This part closes the strain-wave gear in a robot arm's shoulder and carries the tail of its fast input shaft. Heights in mm from the outer face of the gear's fixed ring, positive outward.

- Fixed ring: 85 outside, 10 wide, with twelve M4 holes on a 75 circle. M4 x 25 screws pass through this part and the ring into a housing of 92 outside, and must clamp the ring.
- Wave generator: turns inside; its 25 hub ends at 5.2.
- Flexspline, the gear's thin toothed cup: turns and flexes inside the fixed ring; 63.1 outside, its open edge ends at 0.
- Tail bearing: 8 x 16 x 5, from 5.7 to 10.7. The shaft ends at 10.7 and slides endwise in it.
- Peak gear torque 126 N m.
- Grease must stay in.
- The shoulder's shell is 28 away on the axis.
- 40 a year.

The tail bearing must run true to the gear, so the pilot on the fixed ring and the bearing's seat are turned in one chucking, in 6061-T6.

The pilot is an 85.03 mm recess that fits 2 mm over the ring. The bearing's seat is 15.985 mm, a light press. Behind it a 1 mm relief, 13 mm across, keeps the inner ring and the sliding shaft from touching the wall.

The rim works as a clamp plate. It is 8.2 mm thick under the screw heads and 92 mm across, like the housing. At 126 N m each screw's share is 126/(0.0375 x 12) = 280 N, which the clamped faces hold by friction. The screws still reach 6.8 mm into the housing.

The rim's bore is 66 mm. With one of 62 mm its face would overlap the flexspline's edge by 0.55 mm a side with no gap, and the turning cup would rub on it. The 66 mm bore clears the teeth by 1.45 mm a side and leaves 2.25 mm to the screw holes.

Inside the rim the wall is only 2.5 mm, with its inner face 0.5 mm beyond the wave generator. A closed boss of 26 mm covers bearing and shaft end, so grease has no way out there. A bare joint with the ring would let it creep to the screw holes, so that face gets a thin film of anaerobic flange sealant at assembly. The ring's other face, on the housing, opens to the same holes, so the housing's designer is asked to have it sealed likewise. That face carries the torque, but even at a friction of 0.1 each screw need clamp with only 280/0.1 = 2800 N, and an M4 gives about 4000 N even in class 8.8.

CAD program (build123d, mm):

```python
"""Gear cover. z points outward, and the outer face of the fixed ring is at z = 61.8."""

import math
from build123d import *

CLEAR = {2.5: 2.9, 3: 3.4, 4: 4.5, 5: 5.5, 6: 6.6, 8: 9}
SNUG = 0.015  # off the seat of a small ball bearing, N7
LEAD = 0.4  # lead-in chamfer
SPLINE_X = 51.8
SPLINE = (85, 10, 75, 63.5)  # strain wave set 25: circular spline, its width, bolt circle, pitch circle
TAIL_X = 67.5
COVER_X = TAIL_X + 2.5
GEAR_COVER = [(0, TAIL_X + 6), (13, TAIL_X + 6), (13, TAIL_X + 5), (16 - SNUG, TAIL_X + 5), (16 - SNUG, TAIL_X, 0.3), (66, TAIL_X), (66, SPLINE_X + 10), (85.03, SPLINE_X + 10), (85.03, SPLINE_X + 8, LEAD), (92, SPLINE_X + 8),
              (92, COVER_X, LEAD), (26, COVER_X), (26, COVER_X + 6, LEAD), (0, COVER_X + 6)]  # the bore of 66 clears the flexspline; the face on the fixed ring gets flange sealant
DOWN = (Align.CENTER, Align.CENTER, Align.MAX)
CUT = Mode.SUBTRACT


def polar(r, degrees):
    return r * math.cos(math.radians(degrees)), r * math.sin(math.radians(degrees))


def chamfered(profile):
    """The corners (radius, z) of a turned section, with its chamfers."""
    corners = [Vector(p[0] / 2, p[1]) for p in profile]
    points = []
    for k, (p, here) in enumerate(zip(profile, corners)):
        near = (corners[k - 1], corners[(k + 1) % len(corners)])
        points += [here + (n - here).normalized() * p[2] for n in near] if len(p) > 2 else [here]
    return [(p.X, p.Y) for p in points]


def outline(points, plane=Plane.XY):
    with BuildSketch(plane) as sketch:
        add(Face(Wire.make_polygon(points)))
    return sketch.sketch


def turned(profile):
    return outline(chamfered(profile), Plane.XZ)


def bolt_circle(pcd, count, z=0, first=None, down=False):
    """Places on a bolt circle, half a pitch off the x axis; their z points out of the face."""
    first = 180 / count if first is None else first
    return [Pos(*polar(pcd / 2, first + 360 * k / count), z) * Rot(180 * down, 0, 0) for k in range(count)]


def drill(places, d, depth):
    with Locations(*places):
        Cylinder(d / 2, depth, align=DOWN, mode=CUT)


with BuildPart() as cover:
    revolve(turned(GEAR_COVER), Axis.Z)
    drill(bolt_circle(SPLINE[2], 12, COVER_X), CLEAR[4], 10)

result = cover.part
```
